- Floor between a greased gear case below and a circuit board above, in a pipe crawler. Datum: the middle of the chassis.
- Chassis walls: inner faces at x ±74 and y ±100, each with a groove 3.4 wide and 2 deep for the floor's edge, filled with sealant.
- Gear case: a gasket strip, x ±29, along the whole length. M4 threads under it at x ±18.5, y −84, 26, 57.5 and 84.
- A motor bracket stands on the same gasket, x ±24, y −62 to −22, with its own screws at y −26 and −57.5.
- Board: four M3 fixing points at x 28.8 and 68.8, y ±65; its underside must stand 8 above the floor's underside, which leaves 5 clear over a 3 mm floor.
- Grease must not pass upward. Quantity: 300 a year.

A flat sheet does all of this, so it is laser cut from 3 mm 5052-H32, which slips into the 3.4 grooves with room for sealant. The outline is 151 × 203, so each edge enters its groove by 1.5 and keeps 0.5 for tolerance.

The opening for the motor bracket is 0.3 larger all round. That seam lies over the gasket strip, which reaches about 4.7 beyond it to the left and right, so grease doesn't find the gap.

Eight 4.5 holes match the case's threads. With the bracket's own screws, the gasket is pressed down at least every 52 mm along each side. Four 4.2 holes take self-clinching standoffs for the board; they are cut small and reamed, because a clinched fit needs a truer hole than the laser leaves.

The model, in CadQuery:

```python
"""Deck. Floor of the electronics bay."""

import cadquery as cq

SIDES = (-1, 1)
CLEAR = {3: 3.4, 4: 4.5, 5: 5.5, 6: 6.6, 8: 9.0}
INNER_X = 74
INNER_Y = 100
CASE_W = 24
DECK_T = 3
DECK_IN = 1.5
DECK_SCREW_X = 18.5
DECK_SCREW_Y = 84
BRACKET_Y = 26
BRACKET_T = 8
BRACKET_FOOT_Y = 57.5
BRACKET_END_Y = 62
BOARD_X = 48.8
BOARD_HOLES = (40, 130)
STANDOFF_D = 4.2


def rounded(us, vs, r, height):
    return (
        cq.Workplane("XY")
        .box(us[1] - us[0], vs[1] - vs[0], height, centered=(True, True, False))
        .edges("|Z")
        .fillet(r)
        .translate((sum(us) / 2, sum(vs) / 2, 0))
    )


DECK_SCREWS = [(s * DECK_SCREW_X, y) for s in SIDES for y in (-DECK_SCREW_Y, BRACKET_Y, BRACKET_FOOT_Y, DECK_SCREW_Y)]
BOARD_SCREWS = [(BOARD_X + a * BOARD_HOLES[0] / 2, b * BOARD_HOLES[1] / 2) for a in SIDES for b in SIDES]

deck = (
    cq.Workplane("XY")
    .box(2 * (INNER_X + DECK_IN), 2 * (INNER_Y + DECK_IN), DECK_T, centered=(True, True, False))
    .edges("|Z")
    .fillet(1)
    .cut(rounded((-CASE_W - 0.3, CASE_W + 0.3), (-BRACKET_END_Y - 0.3, BRACKET_T / 2 - BRACKET_Y + 0.3), 0.5, DECK_T))
    .faces(">Z")
    .workplane(origin=(0, 0, DECK_T))
    .pushPoints(DECK_SCREWS)
    .hole(CLEAR[4])
    .pushPoints(BOARD_SCREWS)
    .hole(STANDOFF_D)
)

result = deck
```
